Our grinding machine stands on five levelling screws, and each needs a pad between it and the concrete. We need 1,000 pads a year.

Take the floor as zero and the screw's axis as centre. The screw ends in a plain tip 17.8 in diameter with a flat end and a 1.5 chamfer. The tip's end must sit 22 above the floor, and the screw's hexagon, 32 across flats, starts at 29. The screw turns in the pad while the machine is being levelled, and the pad must not slip off sideways.

Machine and work weigh about 2900 kg. While levelling, half of that can rest on one foot, so count on 14 kN straight down. Keep the floor pressure under 3 MPa. The floor is wet with coolant. Stay within 50 of the axis.

The load mostly compresses the pad, which suits grey iron. The foot also bends where it reaches out beyond the tip: its underside sees about 30 MPa of tension at most, and common grey irons break at 150 or more. Turned from bar, the pad needs no pattern, and every face comes from the lathe. It is painted against the coolant.

The foot is 86 in diameter: 14 kN on about 5,700 mm² gives 2.5 MPa on the concrete. A socket 18 wide and 6 deep takes the 17.8 tip with 0.2 of play, so the screw can turn but not wander. Its floor lies at 22. The chamfered tip bears there on a 14.8 circle, about 80 MPa, which is low for iron in compression.

The top is at 28, 1 below the hexagon. From a rim 5 high the side slopes in to 70 at the top, so the full thickness stands where the load spreads and coolant runs off outside. The top edge is rounded by 3.

CAD program (CadQuery, mm):

```python
"""Levelling pad."""

import cadquery as cq

PAD_D, PAD_H, PAD_SEAT, PAD_SOCKET = 86, 28, 22, 18

pad = (
    cq.Workplane("XZ")
    .polyline([
        (0, 0),
        (PAD_D / 2, 0),
        (PAD_D / 2, 5),
        (35, PAD_H),
        (PAD_SOCKET / 2, PAD_H),
        (PAD_SOCKET / 2, PAD_SEAT),
        (0, PAD_SEAT),
    ])
    .close()
    .revolve(360, (0, 0, 0), (0, 1, 0))
)

# rounded shoulder, chamfered socket mouth and foot
pad = pad.faces(">Z").edges(cq.selectors.RadiusNthSelector(-1)).fillet(3)
pad = pad.faces(">Z").edges(cq.selectors.RadiusNthSelector(0)).chamfer(0.5)
pad = pad.faces("<Z").edges().chamfer(0.5)

result = pad
```
